Each rotor of a small quadcopter turns on this part, which carries the motor's stator and bearings on the arm. Heights are from the arm's flat seat, on the rotor's axis.

- Arm: three M2 x 5 screws come up through its 2 mm floor, on a 16 mm circle at 30, 150 and 270°. The well round the motor is 27.9 mm wide.
- Bearings: two 684 (4 x 9 x 4 mm), at 0 to 4 and 8 to 12 mm.
- Stator: bore 11.0 mm, from 5 to 12 mm, bonded on. Its coils start at 6.9 mm radius and hang down to 3.7 mm.
- The turning bell's hub comes down to 12 mm, its rim to 4 mm.

The air gap between stator and magnets is only 0.2 mm. Thrust is 10 N upward, torque 0.135 N m at most, speed 26,000 rpm. Outdoor use. Four per craft make 600,000 a year.

The 0.2 mm air gap decides how this is made. Bearings and stator must share one axis, closer than a casting holds. At 600,000 a year I die-cast the form in A380, face the foot, then turn both bearing seats and the stator's seat in one chucking.

The flange is 21 mm across and 3 mm thick, which gives the M2 screws 3 mm of thread and stays under the coils. A 12.6 mm shoulder stops the stator at 5 mm. Above it the tube is 10.96 mm across, which leaves 0.02 mm all round for adhesive. The bond is lightly loaded: 0.135 N m at 5.5 mm radius is 25 N over 240 mm², or 0.1 MPa.

The bearing seats are 8.99 mm, a light press. Between them a web of 7.8 mm bore gives both outer rings a shoulder. About 1 mm of wall remains round the upper bearing.

CAD program (OpenSCAD, mm):

```openscad
// Motor base.

$fn = 96;

STATOR_Z = [5, 12];
STATOR_SEAT_D = 10.96;
BASE_D = 21;
BASE_FLANGE = 3;
BASE_SHOULDER_D = 12.6;
MOTOR_PCD = 16;
MOTOR_SCREW_ANGLES = [30, 150, 270];
BEARING_D = 9;  // 684 bearings
BEARING_W = 4;
BEARING_WEB_D = 7.8;
BEARING_FIT = 0.01;

eps = 0.01;

r = BASE_D / 2;
bore = (BEARING_D - BEARING_FIT) / 2;
top = STATOR_Z[1];
tube = STATOR_SEAT_D / 2;

module base() {
    difference() {
        rotate_extrude()
            polygon([
                [bore + 0.3, 0], [r - 0.2, 0], [r, 0.2], [r, BASE_FLANGE],
                [BASE_SHOULDER_D / 2 + 0.08, BASE_FLANGE],
                [BASE_SHOULDER_D / 2, STATOR_Z[0]], [tube, STATOR_Z[0]],
                [tube, top - 0.3], [tube - 0.3, top],
                [bore + 0.3, top], [bore, top - 0.3],
                [bore, top - BEARING_W], [BEARING_WEB_D / 2, top - BEARING_W],
                [BEARING_WEB_D / 2, BEARING_W], [bore, BEARING_W], [bore, 0.3]
            ]);

        for (a = MOTOR_SCREW_ANGLES)
            rotate([0, 0, a])
                translate([MOTOR_PCD / 2, 0, -eps])
                    cylinder(r = 1, h = BASE_FLANGE + 2 * eps);
    }
}

base();
```
